This housing for a weekly pill organizer stands on a table, holds seven day boxes in a row, and keeps them visible, seated and free of dust in a bag. Measured from the middle box's centre at its foot, the boxes stand at 0, ±29, ±58 and ±87 mm; each is 30 mm high, has a foot 63.3 mm long with half-round ends of 13.4 mm radius, and reaches at most 33.2 mm to front and rear, 14.7 mm left and 13.8 mm right. They lift straight out by their ends, which must stand at least 7 mm free when the housing is open, and need 0.5 to 1.5 mm of headroom when it is shut; it opens at 8 to 20 N some 3,650 times, at 0 to 50 °C, survives a 1 m drop with seven full boxes of 30 g each, fits within 235 x 85 x 40 mm, and is made cheaply, 300,000 a year.

At this volume and price, one injection moulding should do the whole job. Clarified polypropylene shows the boxes and bends in a living hinge, so tray and cover leave the mould flat, joined by a web 0.3 mm thick and 182 mm long.

The tray is 22 mm high with a 1.6 mm floor. The boxes stand 8.1 mm above its lip, enough to grip. The 12.5 mm cover leaves 1.3 mm of headroom. Curved floor ribs 3 mm high give the feet 0.25 mm of play a side, and since they are higher than the headroom, no box can leave its seat. Thin ramps lead each box in.

The rims overlap by a 1.5 mm lip against dust. At the front, a flap 93 mm wide covers a recess instead and snaps over two catches with 0.8 mm of overlap. Their 45 degree faces let a thumb cam it off. Four ribs behind the tray's wall stop a squeeze from freeing it. The opening force, hinge life and drop need testing.

CAD program (CadQuery, mm):

```python
"""Case. Tray, living hinge and cover in one moulding, which leaves the mould lying flat, at 180 degrees.
It is drawn standing, with the cover open at 120 degrees and the front toward -Y. The origin lies at the middle of the
tray's underside; the foot of the middle box (a pod, below) is centred at (0, 0.9, 1.6)."""

from math import cos, pi, radians, sin, sqrt, tan
import cadquery as cq

WEB, LAND = 0.3, 1.5  # living hinges: thickness, and length between the root radii
PLAY, FIT = 0.2, 0.1  # between moulded faces that pass each other, and that locate each other
LEAD_IN, NOSE = 0.3, 0.4  # chamfer on an edge that must find its way; land on the nose of a catch
RIB_DRAFT = 0.7
CASE_L, CASE_W, CASE_R = 210, 75, 13.5
TRAY_H, COVER_H = 22, 12.5
WALL, DRAFT = 1.6, 1.5
EDGE_R = {TRAY_H: 2.5, COVER_H: 4}  # round the floor of the tray and the top of the cover
LIP_T, LIP_H = 0.7, 1.5
HINGE_L, HINGE_ROOT, OPEN = 182, 0.4, 120
RECESS_W, RECESS_Z, RECESS_R = 94, 4, 3
CATCH_X, CATCH_W, CATCH_TOP, CATCH_DROP = 27, 13, 1.5, 3.5
CATCH_BITE, CATCH_HOLD = 0.8, 45  # overlap, and lean of the holding face from the way the flap leaves
FLAP_W, FLAP_H, FLAP_MID_H, FLAP_R = 93, 10, 7, 4
GRIP_W, GRIP_H, GRIP_OUT = 39, 3, 1
RIB_T, RIB_D, RIB_NOSE, RIBS = 1.1, 5.5, 2.5, 4
RIB_GAP, RIB_RAKE = 0.3, 30  # behind the tray's wall, and the lead-in of the ribs' noses
SEAT_L, SEAT_T, SEAT_H, SEAT_PLAY, CUSP_R = 194, 0.9, 3, 0.25, 1.5
RAMP_T, RAMP_H, RAMP_LEAN = 1.1, 8, 30  # ramps from the walls down to each seat
GATES, GATE_PITCH, GATE_Y, GATE_D, DIMPLE_D, DIMPLE_H = 3, 70, -24, 2, 6, 0.4  # under the tray
PODS, PITCH = 7, 29
POD_L = 64
POD_W = 27.5
CUP_H = 25.5
CUP_DRAFT = 0.75
FRONT, SET_BACK = -CASE_W / 2, WALL + PLAY
WEB_DROP = (LAND + HINGE_ROOT) / pi  # radius of the case's folded web, which lies this far under the rims so that they meet
CASE_WEB = cq.Plane(origin=(0, CASE_W / 2, TRAY_H - WEB_DROP), xDir=(0, 1, 0), normal=(1, 0, 0))
COVER_FLAT = cq.Location((0, CASE_W + LAND + 2 * HINGE_ROOT, TRAY_H - COVER_H), (0, 0, 1), 180)
ROW_Y = SET_BACK / 2
STRAIGHT = (POD_L - POD_W) / 2  # half the length of a pod's straight side
AT_GATES = [((i - (GATES - 1) / 2) * GATE_PITCH, GATE_Y) for i in range(GATES)]


def run(height, angle):
    """How far a face that leans by angle moves over that height."""
    return height * tan(radians(angle))


def down(z):
    """A sketch plane at height z that faces down; its y runs toward the front."""
    return cq.Plane(origin=(0, 0, z), xDir=(1, 0, 0), normal=(0, 0, -1))


def rim(inset):
    return cq.Sketch().rect(CASE_L - 2 * inset, CASE_W - 2 * inset).vertices().fillet(CASE_R - inset).reset()


def across(points, width, x=0):
    """A profile of (y, z) points, extruded to that width about x."""
    return cq.Workplane("YZ", origin=(x, 0, 0)).polyline(points).close().extrude(width / 2, both=True)


def at_catches(points, width):
    """The same at each of the two catches."""
    return across(points, width, CATCH_X).mirror("YZ", union=True)


def web_end(root, bend):
    """Where a living hinge that starts along x ends when it is bent by so many degrees."""
    if bend:
        radius = LAND / radians(bend)
        land = cq.Location((0, radius, 0), (0, 0, 1), bend) * cq.Location((0, -radius, 0))
    else:
        land = cq.Location((LAND, 0, 0))
    return cq.Location((root, 0, 0)) * land * cq.Location((root, 0, 0))


def swing(plane, root, drawn, bend):
    """Moves what hangs on a living hinge from the bend at which it is drawn to another."""
    place = cq.Location(plane)
    return place * web_end(root, bend) * (place * web_end(root, drawn)).inverse


def web(plane, root, bend, length):
    """A living hinge, with a radius on both sides of each root."""
    if bend:
        radius = LAND / radians(bend)

        def point(r, angle):
            return root + r * sin(radians(angle)), radius - r * cos(radians(angle))

        outer, inner = radius + WEB / 2, radius - WEB / 2
        land = (
            cq.Workplane(plane)
            .moveTo(*point(outer, 0))
            .threePointArc(point(outer, bend / 2), point(outer, bend))
            .lineTo(*point(inner, bend))
            .threePointArc(point(inner, bend / 2), point(inner, 0))
            .close()
        )
    else:
        land = cq.Workplane(plane).center(root + LAND / 2, 0).rect(LAND, WEB)
    solid = land.extrude(length / 2, both=True)
    for end in (cq.Location(), web_end(root, bend) * cq.Location((0, 0, 0), (0, 0, 1), 180)):
        place = cq.Plane(cq.Location(plane) * end)
        rounds = (
            cq.Workplane(place)
            .pushPoints([(root, WEB / 2 + root), (root, -WEB / 2 - root)])
            .circle(root)
            .extrude(length / 2, both=True)
        )
        flare = cq.Workplane(place).rect(2 * root, WEB + 2 * root).extrude(length / 2, both=True).cut(rounds)
        solid = solid.union(flare)
    return solid


def pan(height, inset=0):
    """The drafted, round-edged solid of tray or cover; with an inset, the room inside it."""
    return (
        cq.Workplane(down(height))
        .placeSketch(rim(inset))
        .extrude(height - inset, taper=DRAFT)
        .faces("<Z")
        .edges()
        .fillet(EDGE_R[height] - inset)
    )


def recess():
    """The latch recess, from the tray's set-back wall forward."""
    top, back = TRAY_H + LIP_H, FRONT + SET_BACK
    profile = [
        (FRONT - SET_BACK, RECESS_Z),
        (back + run(TRAY_H - RECESS_Z, DRAFT), RECESS_Z),
        (back + run(TRAY_H - top, DRAFT), top),
        (FRONT - SET_BACK, top),
    ]
    return across(profile, RECESS_W).faces("<Z").edges("|Y").fillet(RECESS_R)


def scallops(radius, cusp_r):
    """The outline of the row of pods, with ends of that radius and rounded cusps between them."""
    reach = radius + cusp_r
    cusp_y = sqrt(reach**2 - (PITCH / 2) ** 2)
    x, y = PITCH / 2 * radius / reach, STRAIGHT + cusp_y * radius / reach  # where end and cusp meet
    end = (PODS - 1) / 2 * PITCH + radius
    row = cq.Workplane("XY", origin=(0, ROW_Y, WALL)).moveTo(-end, -STRAIGHT)
    for side in (1, -1):
        row = row.lineTo(-side * end, side * STRAIGHT)
        for i in range(PODS):
            pod = (i - (PODS - 1) / 2) * PITCH
            if i > 0:
                row = row.threePointArc(
                    (side * (pod - PITCH / 2), side * (STRAIGHT + cusp_y - cusp_r)), (side * (pod - x), side * y)
                )
            stop = (side * (pod + x), side * y) if i < PODS - 1 else (side * end, side * STRAIGHT)
            row = row.threePointArc((side * pod, side * (STRAIGHT + radius)), stop)
    return row.close()


def tray():
    part = pan(TRAY_H).cut(pan(TRAY_H, WALL))
    # Lip that enters the cover
    lip = (
        cq.Workplane("XY", origin=(0, 0, TRAY_H))
        .placeSketch(rim(WALL - LIP_T))
        .extrude(LIP_H)
        .faces(">Z")
        .edges()
        .chamfer(LEAD_IN)
        .cut(cq.Workplane("XY", origin=(0, 0, TRAY_H)).placeSketch(rim(WALL)).extrude(LIP_H))
    )
    part = part.union(lip)
    # Scalloped floor ribs that seat the pods' ends
    seat_r = POD_W / 2 - run(CUP_H, CUP_DRAFT) + SEAT_PLAY
    seats = (
        scallops(seat_r + SEAT_T, CUSP_R)
        .extrude(SEAT_H)
        .cut(scallops(seat_r, CUSP_R + SEAT_T).extrude(SEAT_H))
        .intersect(cq.Workplane("XY", origin=(0, 0, WALL)).rect(SEAT_L, CASE_W).extrude(SEAT_H))
    )
    part = part.union(seats)
    # A ramp at each end of a seat leads the pod in
    y, z = STRAIGHT + seat_r + FIT, WALL + SEAT_H
    half = [(y, 0), (y, z), (y + run(TRAY_H - z, RAMP_LEAN), TRAY_H)]
    room = [(ROW_Y + y, z) for y, z in half] + [(ROW_Y - y, z) for y, z in reversed(half)]
    ramps = (
        cq.Workplane("XY", origin=(0, 0, WALL / 2))
        .rarray(PITCH, 1, PODS, 1)
        .rect(RAMP_T, CASE_W)
        .extrude(WALL / 2 + SEAT_H + RAMP_H, taper=RIB_DRAFT)
        .cut(across(room, 2 * CASE_L))
        .intersect(pan(TRAY_H, WALL / 2))
    )
    part = part.union(ramps)
    # Set-back wall and latch recess
    height = TRAY_H - WALL
    foot = WALL + run(height, DRAFT)
    wall = (
        cq.Workplane("XY", origin=(0, FRONT + (SET_BACK + foot) / 2, WALL))
        .rect(RECESS_W + 2 * foot, SET_BACK + foot)
        .extrude(height, taper=DRAFT)
        .intersect(pan(TRAY_H, WALL / 2))
    )
    part = part.union(wall).cut(recess())
    # Two catches, ramped both ways
    root, nose, under = FRONT + SET_BACK + PLAY, FRONT + WALL - CATCH_BITE, TRAY_H - CATCH_DROP
    catch = [
        (root, under - run(root - nose, 90 - CATCH_HOLD)),
        (root, TRAY_H - CATCH_TOP),
        (nose, under + NOSE),
        (nose, under),
    ]
    part = part.union(at_catches(catch, CATCH_W))
    # Dimples in which the gates break off, clear of the table; their stubs are drawn flush
    dimples = (
        cq.Workplane("XY")
        .pushPoints(AT_GATES)
        .circle(DIMPLE_D / 2)
        .pushPoints(AT_GATES)
        .circle(GATE_D / 2)
        .extrude(DIMPLE_H)
    )
    return part.cut(dimples)


def pockets(reach):
    """The latch flap's two blind pockets for the catches, open inward by reach; their holding faces lie flat on the catches'."""
    floor, edge = FRONT + WALL - CATCH_BITE, COVER_H + CATCH_DROP + FIT
    far, start = edge + run(CATCH_BITE, 90 - CATCH_HOLD), COVER_H + LIP_H + FIT
    profile = [
        (floor, edge),
        (floor, edge - 2 * NOSE),
        (FRONT + WALL, start),
        (FRONT + WALL + reach, start),
        (FRONT + WALL + reach, far),
        (FRONT + WALL, far),
    ]
    return at_catches(profile, CATCH_W + 2)


def cover():
    """Lying open side up."""
    inner, tip, end = FRONT + WALL, COVER_H + FLAP_MID_H, COVER_H + FLAP_H
    part = pan(COVER_H).cut(pan(COVER_H, WALL))
    # Rebate for the tray's lip
    rebate = rim(WALL - LIP_T - PLAY).push([(0, -FRONT)]).rect(FLAP_W, 4 * WALL, mode="s").reset()
    part = part.cut(cq.Workplane(down(COVER_H)).placeSketch(rebate).extrude(LIP_H + PLAY, taper=DRAFT))
    # Latch flap, hollowed in the middle for a fingertip
    half = [(FLAP_W / 2, COVER_H), (FLAP_W / 2, end), (GRIP_W / 2, tip)]
    drafted = (
        cq.Workplane("XY", origin=(0, FRONT + WALL / 2, COVER_H))
        .rect(FLAP_W, WALL)
        .extrude(FLAP_H, taper=RIB_DRAFT)
    )
    flap = (
        cq.Workplane("XZ", origin=(0, FRONT, 0))
        .polyline(half + [(-x, z) for x, z in reversed(half)])
        .close()
        .extrude(-WALL)
        .edges("|Y")
        .edges(">Z")
        .fillet(FLAP_R)
        .intersect(drafted)
    )
    part = part.union(flap).cut(pockets(PLAY))
    # Lead-ins ahead of the pockets
    part = part.cut(at_catches([(inner, tip - 1.5), (inner, end), (FRONT + NOSE, end)], CATCH_W + 2))
    # Thumb grip: the flap's edge curls outward, so that a thumb gets behind it
    grip = [
        (FRONT + PLAY, tip - GRIP_H),
        (FRONT + PLAY, tip),
        (FRONT - GRIP_OUT, tip),
        (FRONT - GRIP_OUT, tip - NOSE),
    ]
    part = part.union(across(grip, GRIP_W))
    part = part.cut(across([(inner, tip - GRIP_H / 2), (inner, tip), (FRONT + NOSE, tip)], GRIP_W))
    # Four ribs between the pods stiffen the flap; their raked noses back the tray's wall, so that a squeeze doesn't unlatch it
    y, z = inner + SET_BACK + RIB_GAP, COVER_H + RIB_NOSE / 3
    rake = [
        (FRONT, COVER_H - PLAY),
        (y, COVER_H - PLAY),
        (y, z),
        (y + run(tip - z, RIB_RAKE), tip),
        (FRONT, tip),
    ]
    ribs = (
        cq.Workplane("XY", origin=(0, inner - PLAY + RIB_D / 2, WALL))
        .rarray(PITCH, 1, RIBS, 1)
        .rect(RIB_T, RIB_D)
        .extrude(COVER_H + RIB_NOSE - WALL, taper=RIB_DRAFT)
        .cut(across(rake, 2 * FLAP_W))
    )
    return part.union(ribs)


opening = OPEN

bend = 180 - opening
lid = cover().val().moved(swing(CASE_WEB, HINGE_ROOT, 0, bend) * COVER_FLAT)
case = tray().union(web(CASE_WEB, HINGE_ROOT, bend, HINGE_L)).union(cq.Workplane(obj=lid))

result = case
```
